The snap of an isolator comes from this wheel. Two opposite rollers, 7 mm in diameter and 5 mm wide, press on it; each spring gives 69 N with the roller's centre at 13.5 mm radius and gains 8.1 N/mm outward. An 8 × 5 mm shaft turns 90° and winds it, at no more than 3 N·m. The wheel must then jump 20° ahead and stop after 110°. The contacts part when it has turned 44° and meet at 18° on the way back, so it must be past dead centre each time. Heights run from its lower end: a cam seat, 13.4 mm in bore with dog slots out to 11.9 mm radius, up to 2.6 mm; rollers centred at 7.55 mm; a cover bearing, 13.2 mm in bore with stop tracks from 8 to 11.5 mm radius, from 12.6 to 14.6 mm, the tracks to 14.7 mm. With the contacts closed, the shaft's 8 mm width lies square to the rollers' line. Counted from that width in the sense of opening, counter-clockwise from above, the dog slots run from 42° to 92° and the stop tracks from 47° to 173°, each with a twin half a turn on. Output is 50,000 a year.

A profile with a hub, dogs and stops in one piece suits pressing and sintering: everything rises from flat levels, with no undercut. The crest, rounded to 1 mm, meets a roller at 114 N over 4.5 mm, roughly 900 MPa of contact pressure, so the wheel is hardened.

Two lobes push the rollers out 5.6 mm, with the crest at 36°. That lies before the 44° of parting, and well above the 18° of closing. The work is 1.0 J over 36°, a mean of 1.6 N·m with a peak of 2.0 N·m, which leaves room for friction below 3 N·m. In OFF the rollers settle at 11.5 mm.

The bore is the shaft's flat swept through 20°, and this play lets the wheel run ahead. It leaves 1.6 mm of wall in the 13 mm hub. Two dogs below drive the cam, and two lugs above, 8.5 to 11 mm in radius, end the turn.

The part in build123d (millimetres):

```python
"""Star wheel. Two lobes that wind the detent springs; z = 0 is the end that stands in the cam."""

from build123d import *

PLAY = 0.2
THIN = 2
CUT, SIDES = Mode.SUBTRACT, (1, -1)
THROW = 90
BODY_H = 33.5
STROKE = 4.5
WEAR = 1
LEAD = 20
CREST_ANGLE = 36
CREST_EDGE = 1
STAR_THROW = THROW + LEAD
DISC_T = 4
FOLLOWER_T = 4
ON_R, OFF_R = 13.5, 11.5
ROLLER_PATH = [(0, ON_R), (18, 16.8), (CREST_ANGLE, 19.6), (50, 17.5), (65, 14.7), (88, 13.3), (STAR_THROW, OFF_R), (145, ON_R)]  # star's turn, radius
STAR_T, STAR_HUB_D, STAR_BORE, STAR_SINK, DOG_R, DOG_HALF = 4.5, 13, 9.8, 2.6, 11.5, 12
STOP_RS = (8.5, 11)
STOP_ANGLE = 55
STOP_HALF = 8
STOP_H = 2
ROLLER_D = 7
SLIDER_H = 9.5
SHAFT_BAR = (8, 5)
LIFT = STROKE + WEAR
DECK_TOP = BODY_H + THIN
FOLLOWER_Z = DECK_TOP + LIFT + 0.5
CAM_Z = FOLLOWER_Z + FOLLOWER_T + LIFT
SLIDER_Z = CAM_Z + DISC_T + PLAY
COVER_Z = SLIDER_Z + SLIDER_H + 0.3
STAR_Z = CAM_Z + DISC_T - STAR_SINK
DETENT_Z = SLIDER_Z + SLIDER_H / 2


def level(z):
    return Plane.XY.offset(z)


def polar(r, angle):
    return Vector(r, 0).rotate(Axis.Z, angle)


def sector(radii, start, end):
    with BuildSketch() as s:
        with BuildLine():
            inner, outer = [CenterArc((0, 0), r, start, end - start) for r in radii]
            Line(inner @ 0, outer @ 0)
            Line(inner @ 1, outer @ 1)
        make_face()
    return s.sketch


path, top = [polar(r, 90 * side - turn) for side in SIDES for turn, r in ROLLER_PATH], COVER_Z + STOP_H - STAR_Z
middle = DETENT_Z - STAR_Z
with BuildPart() as p:
    with BuildSketch(level(middle)) as s:
        with BuildLine():
            for n in range(0, len(path), 2):
                ThreePointArc(path[n - 2], path[n - 1], path[n])
        make_face()
        offset(amount=-ROLLER_D / 2)
        fillet(s.vertices().sort_by_distance((0, 0, 0))[-2:], CREST_EDGE)
    extrude(amount=STAR_T / 2, both=True)
    with BuildSketch():  # hub, with the dogs that drive the cam
        Circle(STAR_HUB_D / 2)
        with PolarLocations(0, 2, STOP_ANGLE):
            add(sector((STAR_BORE / 2, DOG_R), -DOG_HALF, DOG_HALF))
    extrude(amount=middle)
    with BuildSketch(level(middle)):  # journal and stop lugs
        Circle(STAR_HUB_D / 2)
        with PolarLocations(0, 2, STOP_ANGLE):
            add(sector(STOP_RS, -STOP_HALF, STOP_HALF))
    extrude(amount=top - middle)
    with BuildSketch() as hole:  # the shaft has its play in this hole
        for turn in (0, -LEAD):
            Rectangle(STAR_HUB_D, SHAFT_BAR[1] + 0.1, turn)
        Circle(STAR_BORE / 2, mode=Mode.INTERSECT)
        fillet(hole.vertices().filter_by(lambda v: abs(v.Y) > 0.1), 0.3)
    extrude(amount=top, mode=CUT)

result = p.part
```
